In a toy gripper a spring shuts the fingers by pushing up a round rack. We need the link by which a servo's crank pushes the rack down to open them.

Depths are from the gripper's mounting face. The crank turns about a level axis 15.6 mm deep. Its 3 mm pin has a 2.8 mm throw and swings from 72° above level to 60° below, on one side. The pin works 10.4 to 13 mm from the rack's axis. With the fingers open, its underside is 9.2 mm above the rack's top.

The rack moves 4.5 mm. Its top is 24.2 mm deep when shut, and the servo's case above it reaches 20.1 mm. The top has a central hole for a 1.7 mm screw with a 1.4 mm head, and a key 1.8 mm wide and 1.6 mm high, 2 to 4 mm beyond the axis. Guide rails leave a gap of 2.8 mm for the link, narrowing slightly with depth.

The spring pushes with up to 24 N. The servo stalls at 0.2 Nm and has a slip clutch. With the fingers shut, the crank must stand free. 10,000 a year.

The push comes down beside the rack, so the link is an upright plate with a foot that reaches under the servo.

The foot is the loaded part. Its reach from plate to axis is about 10.7 mm, so 24 N bends it with 257 Nmm. At 5.4 mm wide and 3.6 mm high, that is 22 MPa. Die-cast zinc gives way by less than 0.01 mm there; glass-filled nylon would give some 0.06 mm, and acetal about 0.17 mm. The height of 3.6 mm leaves 0.5 mm under the servo when the fingers are shut.

In nylon the foot would be too weak for a stalled servo. If a child holds the fingers when they are almost open, 0.2 Nm on a lever of 1.4 mm pushes with 143 N. That is 131 MPa in the foot, and moist glass-filled nylon breaks at about 110 MPa. Limiting the servo's current would not save it: a child who squeezes the open fingers shut loads the foot until the servo's clutch slips, which is above 0.2 Nm. So the link is die-cast in zinc, which yields only at about 210 MPa. It weighs 4.2 g, where nylon would weigh 0.9 g. The servo's designer is asked for a clutch that slips by 0.25 Nm, which gives 179 N and 164 MPa. The foot's root has a 0.4 mm radius above and below; a 0.5 mm one would run into the bevel at the plate's lower edge.

The plate is 2.6 mm thick and thins toward the bottom, as the rails' gap does. The pin pushes on the floor of an open notch 5.8 mm wide. Nothing ties the pin upward, so with the fingers shut it stands 0.6 mm clear.

The foot ends in a fork that fits round the screw and the key, and the key stops it from turning. The screw's head sits in a recess on 2 mm of material. The piece is cast lying flat.

CAD program (build123d, mm):

```python
"""Yoke, die-cast in zinc. Drawn lying: z runs from the plate's middle toward the rack, whose axis lies at z = 11.8, and y runs up from the gripper's mounting face, so depths are negative. The crank's pin bears on the floor of the notch."""

import math
from build123d import *

BLOCK = 20
DRAFT = 0.6
CLEARANCE = 1.9
COUNTERBORE = 3.6
RUN = 0.2  # play of moulded bearings
FINGER_RANGE = (-8, 32)
HEEL_MODULE = 0.8
HEEL_TEETH = 16
HEEL_R = HEEL_MODULE * HEEL_TEETH / 2
RACK_FROM = 28
RACK_BOSS = (4.6, 0.2)
RACK_KEY = (2, 4)
RACK_OPEN, RACK_SHUT = [HEEL_R * math.radians(a) for a in FINGER_RANGE]
GRIP_SERVO_AT = 15.6
CRANK_R = 2.8
CRANK_PIN = 3
CRANK_FACE = -10.4
CRANK_OPEN = 60
YOKE_T, YOKE_Y, YOKE_SPAN, YOKE_NOTCH, YOKE_FOOT = 2.6, (-5.5, 7.5), (12.4, 29.2), (-1, 4.8), (5.4, 3.6)
YOKE_X = CRANK_FACE - RUN / 2 - YOKE_T / 2
YOKE_FORK = 2
YOKE_ROOT_R = 0.4  # the plate is flat for only 0.49 below the foot
YOKE_SOLE = RACK_FROM - RACK_BOSS[1]
CRANK_DROP = CRANK_R * math.sin(math.radians(CRANK_OPEN)) + RACK_OPEN
YOKE_PAD = GRIP_SERVO_AT + CRANK_DROP + CRANK_PIN / 2
ORIGIN = [(0, 0)]


def rects(w, h, at=ORIGIN, r=0, angle=0):
    with BuildSketch() as sketch:
        with Locations(*at):
            RectangleRounded(w, h, r, rotation=angle) if r else Rectangle(w, h, rotation=angle)
    return sketch.sketch


def span(xs, ys):
    """A rectangle between two x and two y."""
    return rects(abs(xs[1] - xs[0]), abs(ys[1] - ys[0]), [(sum(xs) / 2, sum(ys) / 2)])


def outline(*points):
    with BuildSketch() as sketch:
        Polygon(*points, align=None)
    return sketch.sketch


def rise(sketch, z0, z1, draft=0, plane=Plane.XY, mode=Mode.ADD):
    """Extrudes a sketch from height z0 to z1 over a plane; draft narrows it toward z1."""
    way = (0, 0, math.copysign(1, z1 - z0))
    solids = extrude(sketch, abs(z1 - z0), dir=way, mode=Mode.PRIVATE).solids()
    if draft:
        solids = [s.draft(s.faces().filter_by(Plane.XY, reverse=True), Plane((0, 0, 0), z_dir=way), draft) for s in solids]
    add([plane.location * Pos(0, 0, z0) * s for s in solids], mode=mode)


def sink(sketch, z0, z1, draft=0, plane=Plane.XY):
    rise(sketch, z0, z1, draft, plane, Mode.SUBTRACT)


def lean(depth, angle=DRAFT):
    return depth * math.tan(math.radians(angle))


(top, bottom), (foot_w, foot_h), sole = YOKE_SPAN, YOKE_FOOT, YOKE_SOLE
thin, length = YOKE_T / 2 - lean(bottom - top), RACK_KEY[1] - YOKE_X
with BuildPart() as yoke:
    with BuildSketch() as plate:
        add(span(YOKE_Y, (-top, -bottom)))
        chamfer(plate.vertices(), 0.8)
        add(span(YOKE_NOTCH, (0, -YOKE_PAD)), mode=Mode.SUBTRACT)
    extrude(plate.sketch, YOKE_T, both=True)
    side = [(-top, YOKE_T / 2 - 0.4), (-top - 0.8, YOKE_T / 2), (0.8 - bottom, thin), (-bottom, thin - 0.4)]
    rise(outline(*side, *[(y, -z) for y, z in reversed(side)]), -BLOCK, BLOCK, plane=Plane.YZ, mode=Mode.INTERSECT)
    rise(span((-foot_w / 2, foot_w / 2), (foot_h - sole, -sole - lean(-YOKE_X))), 0, length, DRAFT)
    fillet([e for e in yoke.edges() if abs(e.center().X) < 0.1 and 0 < e.center().Z < YOKE_T], YOKE_ROOT_R)  # the foot's root, above and below
    sink(span((-foot_w, foot_w), (YOKE_FORK - sole - lean(RACK_KEY[1]), 0)), length, -YOKE_X - COUNTERBORE / 2, DRAFT)  # the screw's head lies below the foot's top
    sink(rects(CLEARANCE + 2 * lean(RACK_KEY[1] + CLEARANCE / 2), 2 * foot_h, [(0, -sole)]), length, -YOKE_X - CLEARANCE / 2, DRAFT)

result = yoke.part
```
